The fixed half of a drone's outrunner motor is built on this part, 800 a year, and it stands on a flat mount 64 mm across with four M3 screws coming up 3.8 mm on a 30 mm circle. Above that face, a bonded stator of 17 mm bore sits from 6.5 to 14.5 mm with its windings reaching down to 4.6 mm, two 6 x 13 x 5 mm ball bearings lie at 0 to 5 and 14.5 to 19.5 mm with a loose sleeve between their outer rings, and the spinning bell's underside is at 21 mm. The rotor pulls upward with 37 N at up to 4,500 rpm, the stator reacts 1.1 N m, and air and three leads must pass down into the mount through its four windows, which lie between radii of 18 and 29 mm, with 8 mm spokes in line with the screws.

Both bearings have to share one axis, so the part is turned from 6061 bar and both seats are bored in one set-up, at 12.99 mm for a light press.

The rotor pulls up, and that would draw the bearings out of an open bore. A lip 1 mm thick, narrowing to 11 mm at the top, stops the upper ring, and the loose sleeve brings the lower ring's share to it. The tube ends at 20.5 mm, half a millimetre under the bell.

Outside, the tube is 16.96 mm across for the stator's adhesive, with a 21 mm shoulder that sets its height. At 1.1 N m the bond carries 129 N over 427 mm², only 0.3 MPa.

The foot is 4 mm thick, which clears the windings by 0.6 mm and gives the M3 screws full threads. Four milled windows between spokes of 5.5 mm let air and leads through.

CAD program (OpenSCAD, mm):

```openscad
// Motor base.

$fn = 192;

LEAD_IN = 0.4;
FINE_FILLET = 2.5;
CUP_D = 64;
AIR_WINDOW = [18, 29, 8];  // in the mount under this part: radii, spoke
MOTOR_BOLT_R = 15;  // four M3
BASE_T = 4;
BASE_WINDOW = [AIR_WINDOW[0], 30.5, 5.5];  // radii, spoke
STATOR_BORE = 17;
STATOR_Z = [6.5, 14.5];
STATOR_SHOULDER = 21;
BEARING = [6, 13, 5];  // 686
BEARING_SEAT = BEARING[1] - 0.01;  // N7
BEARING_TOP = 19.5;
BASE_LIP = [11, 1];
GLUE_GAP = 0.02;  // a side, under the stator
eps = 0.01;

// The windows of a wheel whose first spoke lies at that angle.
module spoked_windows(inner, outer, spoke, count, first) {
    offset(r = FINE_FILLET) offset(delta = -FINE_FILLET)
        difference() {
            circle(outer);
            circle(inner);
            for (i = [0 : count - 1])
                rotate(first + i * 360 / count)
                    translate([0, -spoke / 2]) square([2 * outer, spoke]);
        }
}

module base_profile() {
    seat = STATOR_BORE / 2 - GLUE_GAP;
    top = BEARING_TOP + BASE_LIP[1];
    polygon([
        [BEARING_SEAT / 2 + LEAD_IN, 0],
        [CUP_D / 2, 0],
        [CUP_D / 2, BASE_T],
        [STATOR_SHOULDER / 2, BASE_T],
        [STATOR_SHOULDER / 2, STATOR_Z[0]],
        [seat, STATOR_Z[0]],
        [seat, top - LEAD_IN],
        [seat - LEAD_IN, top],
        [BASE_LIP[0] / 2, top],
        [BASE_LIP[0] / 2, BEARING_TOP],
        [BEARING_SEAT / 2, BEARING_TOP],
        [BEARING_SEAT / 2, LEAD_IN]
    ]);
}

difference() {
    rotate_extrude() base_profile();
    translate([0, 0, -eps])
        linear_extrude(BASE_T + 2 * eps)
            spoked_windows(BASE_WINDOW[0], BASE_WINDOW[1], BASE_WINDOW[2], 4, 45);
    for (a = [45 : 90 : 315])
        rotate(a) translate([MOTOR_BOLT_R, 0, -eps])
            cylinder(d = 3, h = BASE_T + 2 * eps);
}
```
